- Ten a year: the middle floor of a round indoor robot, for electronics and sensors. Positions are (x, y) in mm from its axis, front at −y.
- M6 pillars above and below at (±135, ±76) carry the deck; below only at (±108, ±189).
- Spring seats underneath, M6 at (±147, −38), push up with 46 N at most.
- M4 fixings: motor driver (±68, −45 and 65); side skin (±226.5, ±40); six cover posts on radius 205, at 35°, 90° and 145° either side of the front.
- M3 fixings: scanner (±55, −174 and −126); camera (±22.5, −207).
- Leads pass at (±104, 35), (0, −82), (90, −150) and (0, 162), in snap bushings for 35 mm holes and panels up to 4 mm.
- A hand must reach the motor clamps below (±147, 0).
- The skin leaves a radius of 246; ribs inside it reach in to 240.6 and pass knocks on to this plate's edge.

This is a flat plate full of fixings, so I laser cut it from S235 and tap it directly; no nuts are needed underneath. The bushings allow 4 mm at most, and I use all of it: an M6 thread then has four turns, plenty to hold a spring seat, since the 46 N press on the plate and do not pull on the thread.

The deck's load does not bend the plate. The upper pillars stand exactly over the lower ones, and the plate is clamped between them through 6.6 mm holes.

The radius is 240 mm, 0.6 mm short of the skin's ribs, so that they bear on the edge when the skin is knocked. Two windows of 64 x 76 mm, with 14 mm corners, open over the motor clamps. They stop 8 mm short of the cover posts' threads at x = ±205, or 7.7 mm at their chamfered edges. Five 35 mm holes take the bushings. The plate is powder coated black, with its threads plugged. Powder on both faces would add about 0.15 mm and take the plate past the bushings' 4 mm, so a 40 mm circle round each of their holes is masked above and below.

The laser leaves the windows' edges sharp. Hands go through there, so these edges are chamfered by 0.3 mm on both faces before the plate is coated.

The model, in FreeCAD:

```python
"""Middle plate."""

import math
import FreeCAD as App
import Part
from FreeCAD import Vector

LUG_R = 230
SIDE_LUG_AZ = (-10, 10)
MID_T = 4
MID_R = 240
PILLAR = (135, 76)
END_PILLAR = (108, 189)
TRACK = 390
AXLE_SHOULDER = 32
DRIVER_Y = 10
DRIVER_SCREWS = (68, 55)
SCANNER_Y = -150
STAND_SCREWS = (55, 24)
CAMERA_SCREW_X = 22.5
CAMERA_FOOT_Y = -207
SLOT_POST_R, SLOT_POST_AZ = 205, (35, 90, 145, 215, 270, 325)
TRUNK_Y = 162
LEAD_HOLE = 35
MOTOR_LEAD, DRIVE_LEAD, DATA_LEAD = (104, 35), (0, -82), (90, -150)
CARRIER_T = 32
CARRIER_X = TRACK / 2 - AXLE_SHOULDER - CARRIER_T / 2
SPRING_Y = -38
CLEAR = {2.5: 2.9, 3: 3.4, 4: 4.5, 5: 5.5, 6: 6.6, 8: 8.5}
EDGE_BREAK = 0.3  # chamfer of the hand holes' edges, cut before coating


def four(x, y, about=(0, 0)):
    return [(about[0] + i * x, about[1] + j * y) for i in (-1, 1) for j in (-1, 1)]


def around(azimuth, r):
    return r * math.sin(math.radians(azimuth)), -r * math.cos(math.radians(azimuth))


def both_halves(azimuths):
    return [a + half for half in (0, 180) for a in azimuths]


def holes(points, d):
    return [Part.makeCylinder(d / 2, MID_T, Vector(x, y, 0)) for x, y in points]


PILLARS, END_PILLARS = four(*PILLAR), four(*END_PILLAR)
WHEEL_SPRINGS = [(-CARRIER_X, SPRING_Y), (CARRIER_X, SPRING_Y)]
SIDE_LUGS = [around(a + 90, LUG_R) for a in both_halves(SIDE_LUG_AZ)]
SLOT_POSTS = [around(a, SLOT_POST_R) for a in SLOT_POST_AZ]
STAND_FEET = four(*STAND_SCREWS, (0, SCANNER_Y))
CAMERA_FEET = [(x, CAMERA_FOOT_Y) for x in (-CAMERA_SCREW_X, CAMERA_SCREW_X)]
LEAD_HOLES = [(-MOTOR_LEAD[0], MOTOR_LEAD[1]), MOTOR_LEAD, DRIVE_LEAD, DATA_LEAD, (0, TRUNK_Y)]
MID_TAPS = {3: STAND_FEET + CAMERA_FEET, 4: SIDE_LUGS + SLOT_POSTS + four(*DRIVER_SCREWS, (0, DRIVER_Y)), 6: WHEEL_SPRINGS}

plate = Part.makeCylinder(MID_R, MID_T)
for x, y in (-163, 22), (163, 22):  # hand holes over the axles
    hand_hole = Part.makeBox(64, 76, MID_T, Vector(x - 64 / 2, y - 76 / 2, 0))
    hand_hole = hand_hole.makeFillet(14, [e for e in hand_hole.Edges if e.BoundBox.ZLength > MID_T / 2])
    plate = plate.cut(hand_hole)
# by length, this takes the hand holes' edges on both faces and leaves the plate's rim
plate = plate.makeChamfer(EDGE_BREAK, [e for e in plate.Edges if 2 * MID_T < e.Length < MID_R])
for d, points in [(LEAD_HOLE, LEAD_HOLES), (CLEAR[6], PILLARS + END_PILLARS), *MID_TAPS.items()]:
    plate = plate.cut(holes(points, d))

result = plate
Part.show(result)
```
